- Closes one stator slot of a 400 V motor, so that no wire can slip out toward the rotor, which turns 0.4 mm from the stator's bore.
- Radii are from the motor's axis. The bore lies at 90 mm. The slot's mouth is 2.8 mm wide out to 91 mm, widens to 8 mm at 92.2 mm, and stays so to 93 mm. There the winding and the edges of its film liner begin.
- The core is 180 mm long. The liner stands out 6 mm at each end, and the coil ends begin 8 mm from the core.
- Wires are 1.12 mm thick, enamelled.
- It is pushed in lengthways over the finished coils, before the stator is varnished.
- It lies in the alternating field; the winding trips at 150 C.
- 36 slots a motor: 108,000 a year.

A 1.12 mm wire would pass the 2.8 mm mouth, so the slot needs a solid closure. It lies in the alternating field and touches both core and winding. Metal would carry eddy currents there, and steel would also lead flux from tooth to tooth. Glass-fibre strip does neither and stands the winding's heat.

The section is the same from end to end, so the strip is pultruded to shape and only sawn to length. That suits 108,000 a year.

It is 7.8 mm wide and 2 mm thick, and its sides slope in to 2.8 mm toward the bore. The slopes rest on the slot's shoulders and keep the wedge 1 mm back from the bore. Its flat back closes the liner at 93 mm.

A strip of the slot's full 8 mm would have no play at its sides. Pultruded strip varies by about 0.1 mm and the core's sheets never line up exactly, so many wedges would jam on the way in. So each upright side stands back 0.1 mm, for a width of 7.8 mm ± 0.1 mm, which leaves 0.1 to 0.3 mm of play in all. The slopes still carry it, and the varnish fills the gap.

At 192 mm it is as long as the liner and covers the wires where they leave the core.  The fibres run lengthways and keep the thin strip stiff while it is pushed in.

The part in OpenSCAD (millimetres):

```openscad
// Slot wedge.

$fn = 96;

STACK_L = 180;
SLOT = [[1.4, 91], [4, 92.2], [4, 93]];
CUFF = 6;
PLAY = 0.1;  // at each upright side

height = STACK_L + 2 * CUFF;

// The slopes lie on the slot's shoulders; only the upright sides stand back.
slope = (SLOT[1].y - SLOT[0].y) / (SLOT[1].x - SLOT[0].x);
section = [SLOT[0], SLOT[1] - PLAY * [1, slope], SLOT[2] - [PLAY, 0]];

// A section that is alike left and right, from its right side upward.
module mirrored(points) {
    polygon(concat(
        points,
        [for (i = [len(points) - 1 : -1 : 0]) [-points[i].x, points[i].y]]
    ));
}

linear_extrude(height = height)
    mirrored(section);
```
